We need a small part for a swinging pallet stop: a steel blade 10 mm thick, about 8 kg, that turns beside a fixed bar. An M12 flange bolt, flange 26.6 mm across, goes into the bar and must be fully tight, at 60 N m, while the blade stays free. The blade's hole is 20.6 mm. A second one of these parts runs in a curved slot of the same width and ends the swing. Pallets push the blade against the bar, not against this part. The swing is 42 degrees at most, up to 60 times an hour, in a dry hall. Each stop takes two, which makes 160 a year.

The bolt has to clamp something other than the blade, so this is a spacer bush, 11 mm long for the 10 mm blade. That leaves 1 mm of side play in all. Its outside is 20 mm, 0.6 mm under the hole, and the bolt's flange overlaps the hole's edge by 3 mm to keep the blade on.

The bore is 12.5 mm. After 0.5 mm chamfers the end faces measure 19 x 13.5 mm, or 140 mm². At 60 N m the bolt pulls about 25 kN, which makes 179 MPa: under the 235 MPa of plain S235, so no harder steel is needed.

I have it turned from bar and parted off. Length and outside diameter are the sizes that matter, and both come from one setting. It is oiled, since paint on the end faces would creep under the bolt's pull and let it slacken.

The part in build123d (millimetres):

```python
"""Landing stop bush."""

from build123d import *

EDGE = 0.5  # chamfer of turned pieces
BLADE_BUSH = (20, 12.5, 11)


def barrel(d, z0, z1, at=(0, 0), mode=Mode.ADD):
    """A cylinder along z on the piece being built."""
    with Locations((*at, (z0 + z1) / 2)):
        Cylinder(d / 2, abs(z1 - z0), mode=mode)


def ring(outside, bore, length, edge=0):
    with BuildPart() as piece:
        barrel(outside, 0, length)
        barrel(bore, 0, length, mode=Mode.SUBTRACT)
        if edge:
            chamfer(piece.edges().filter_by(GeomType.CIRCLE), edge)
    return piece.part


result = ring(*BLADE_BUSH, EDGE)
```
